A robot charges itself by driving against a dock. Two of these parts, one for each pole, sit in the plastic bumper band near the floor and meet the dock's sprung pins.

- Band wall: 2.7 mm ABS with a 6.6 mm hole.
- Behind the wall's outer face, 25 mm is free.
- Dock pin: 6 mm tip, arriving up to 5 mm off centre.
- Current 2 A, at up to 29.4 V.
- Inside, the lead ends in a ring terminal with a 6.4 mm hole. It must stay tight when the plastic creeps.
- The face is mopped, kicked and rubbed by the pins every day.
- It must be replaceable with hand tools. 400 a year.

The dock pin can reach 5 + 3 = 8 mm from the centre, so the contact face is a flat disc of 18 mm. It stands 3 mm proud of the band, and the pin meets it before it meets plastic.

Face and stud are one piece, so the current crosses no joint between them. The stud is M6, which fits both the hole and the terminal. At 20 mm long it passes the wall and has room for a washer and nut that clamp the plastic, then the terminal under a locknut of its own. The terminal is thus squeezed between metal faces, and creep in the ABS cannot loosen it. The end stays within the 25 mm.

Free-cutting brass conducts well and turns quickly from bar. After tumbling, 5 µm of nickel keeps the face from tarnishing under wet mopping. A 2 mm relief under the head lets the thread run out.

The model, in OpenSCAD:

```openscad
// Dock contact.

$fn = 96;

contact_d = 18;
contact_head = 3;
contact_l = 20;

// Half section of an M6 stud with its relief, from a shoulder at z.
function stud(z, length) = [
    [2.3, z],
    [2.3, z + 2],
    [3, z + 2],
    [3, z + length - 0.7],
    [2.3, z + length],
    [0, z + length]
];

// A piece turned about z from its half section [radius, z].
module turned(points) {
    rotate_extrude()
        polygon(points);
}

r = contact_d / 2;

turned(concat(
    [[0, -contact_head], [r, -contact_head], [r, 0]],
    stud(0, contact_l)
));
```
